Four pressure gauges and a disk drive sit behind an opening in the front of a dicing saw's console. The opening needs a door that folds down. The gauges must be readable with it shut.

The datum is the opening's lower right corner, as the operator sees it. The opening is 745 mm wide and 163 mm high. The gauges, 36 mm square, are centred 103 mm up and 450, 520, 590 and 660 mm to the left. The console's face is flat from 34 mm below the datum to 206 mm above, and 860 mm wide.

A torque hinge, 760 mm long, has its pin 22 mm below the opening. Its two 1 mm leaves lie between door and console. It holds 2.5 N m and stops at 90°, so opening takes about 20 N at the pull. That is a bought flush pull for a cut-out of 196 x 74 mm, with barbs 2 mm behind its flange.

It stands in a clean room, on the dry side. Build rate: 120 a year.

A flat plate is enough here, since the hinge carries it along nearly its whole lower edge. I cut it by laser from 2 mm DC01, the thickness that the pull's barbs grip, and leave out any folds. The edges are brushed, then the door is powder-coated with its hinge. Plain steel will do on the dry side.

At 775 x 192 mm the door covers the opening by 15 mm at each end, 19 mm below and 10 mm above. Its lower edge is 3 mm above the hinge's pin, and the leaf is welded behind it, so no screws show.

The window's cut-out, 302 x 117 mm, leaves at least 24 mm of view beside the outer gauges. A tinted pane is glued on behind. The cut-out for the pull lies 30 mm to the right of it.

The plate weighs (775 x 192 - 302 x 117 - 196 x 74) x 2 x 7.85e-6 = 1.55 kg. With pane and pull it is about 1.86 kg, so the open door loads the hinge with 1.86 x 9.81 x 0.095 = 1.7 N m, and 2.5 N m holds it at any angle.

The model, in FreeCAD:

```python
"""Console door.

x runs to the operator's left and z up; the door's front face is y = 0, and y points to the operator.
The opening's lower right corner, the datum, is at x = 70, z = 662.
"""

import FreeCAD as App
import Part
from FreeCAD import Vector

THICK_SHEET = 2


def both(half, middle=0):
    return middle - half, middle + half


def prism(xs, zs, r=0):
    """A block through the sheet, its corners in (x, z) rounded to r."""
    block = Part.makeBox(xs[1] - xs[0], THICK_SHEET, zs[1] - zs[0], Vector(xs[0], -THICK_SHEET, zs[0]))
    if r:
        corners = [e for e in block.Edges if abs(e.CenterOfMass.y + THICK_SHEET / 2) < 1e-6]
        block = block.makeFillet(r, corners)
    return block


FLAP_X = (55, 830)
FLAP_Z = (643, 835)
WINDOW_X, WINDOW_Z, RECESS_AT, RECESS = (470, 772), (695, 812), (342, 764), (196, 74)

door = prism(FLAP_X, FLAP_Z, 3)
door = door.cut(prism(WINDOW_X, WINDOW_Z, 2))
door = door.cut(prism(both(RECESS[0] / 2, RECESS_AT[0]), both(RECESS[1] / 2, RECESS_AT[1])))

result = door
Part.show(result)
```
